- Closes the service opening in the round base of a vibrating machine, in front of belts and a turning weight.
- Datum: the base's centre line and the floor; bearings from the middle of the opening.
- Base wall: 276.2 mm inside and 285.75 mm outside radius. The opening runs from -40° to 40° and from 38 to 400 mm up.
- Hinge: upright pin at -40°, 291.45 mm from the centre, swing 110°. One leaf, 2.3 mm thick, lies on the opening's cut edge; the other lies on the door's outside.
- A latch strap and a pull are welded on outside, and a bracket for the lock's tongue inside.
- A nameplate is held by four grooved pins, 2.5 × 6 mm, at -18.8° and 9.2°, 194 and 266.5 mm up.
- Someone may haul on the locked door with 1,300 N.
- Soapy splashes, constant shaking. 40 a year.

The opening is curved, so the door is a piece of the same curve: S235 plate, laser-cut, rolled to 285.75 mm outside radius, drilled for the nameplate and painted. With the wall's own thickness of 9.53 mm it closes flush inside and out.

The gaps differ from side to side. Top and bottom have 3 mm, which makes the door 356 mm high. The latch side has 0.7°, or 3.5 mm. The hinge side has 1°, or 5 mm, because a hinge leaf of 2.3 mm lies in that gap and the door must still clear it by about 2.5 mm.

The plate is stiff enough to need no frame. A pull of 1,300 N in the middle of a span of 390 mm gives 127 N m, and on 356 × 9.53²/6 = 5,390 mm³ that is 24 MPa.

The four 2.5 mm holes go right through. The pins, 6 mm long, find their whole grip within the plate.

CAD program (CadQuery, mm):

```python
"""Door. z = 0 on its lower edge, 41 mm above the floor; bearings run from -y toward +x."""

import math
import cadquery as cq

PLATE_3_8 = 9.53
BASE_R = 285.75
BASE_T = PLATE_3_8
BASE_IN = BASE_R - BASE_T
DOOR_HALF, DOOR_Z0, DOOR_Z1, DOOR_GAP = 40, 38, 400, 3
DOOR_FROM, DOOR_TO = 1 - DOOR_HALF, DOOR_HALF - 0.7
DOOR_Z, DOOR_H = DOOR_Z0 + DOOR_GAP, DOOR_Z1 - DOOR_Z0 - 2 * DOOR_GAP
NAMEPLATE_AZ, NAMEPLATE_HALF, NAMEPLATE_Z, NAMEPLATE_H = -4.8, 15, 189, 82.5
NAMEPLATE_PINS = [(NAMEPLATE_AZ + side * (NAMEPLATE_HALF - 1), NAMEPLATE_Z + up) for side in (-1, 1) for up in (5, NAMEPLATE_H - 5)]


def polar(az, r):
    return (r * math.sin(math.radians(az)), -r * math.cos(math.radians(az)))


def sector(r0, r1, az0, az1):
    """Part of a ring, between two bearings."""
    inner, outer = ([polar(az, r) for az in (az0, (az0 + az1) / 2, az1)] for r in (r0, r1))
    return (
        cq.Workplane("XY")
        .moveTo(*outer[0])
        .threePointArc(outer[1], outer[2])
        .lineTo(*inner[2])
        .threePointArc(inner[1], inner[0])
        .close()
    )


door = sector(BASE_IN, BASE_R, DOOR_FROM, DOOR_TO).extrude(DOOR_H)
for az, z in NAMEPLATE_PINS:
    pin = (
        cq.Workplane("XZ", origin=(0, -BASE_R, z - DOOR_Z))
        .circle(2.5 / 2)
        .extrude(3 * BASE_T / 2, both=True)
        .rotate((0, 0, 0), (0, 0, 1), az)
    )
    door = door.cut(pin)

result = door
```
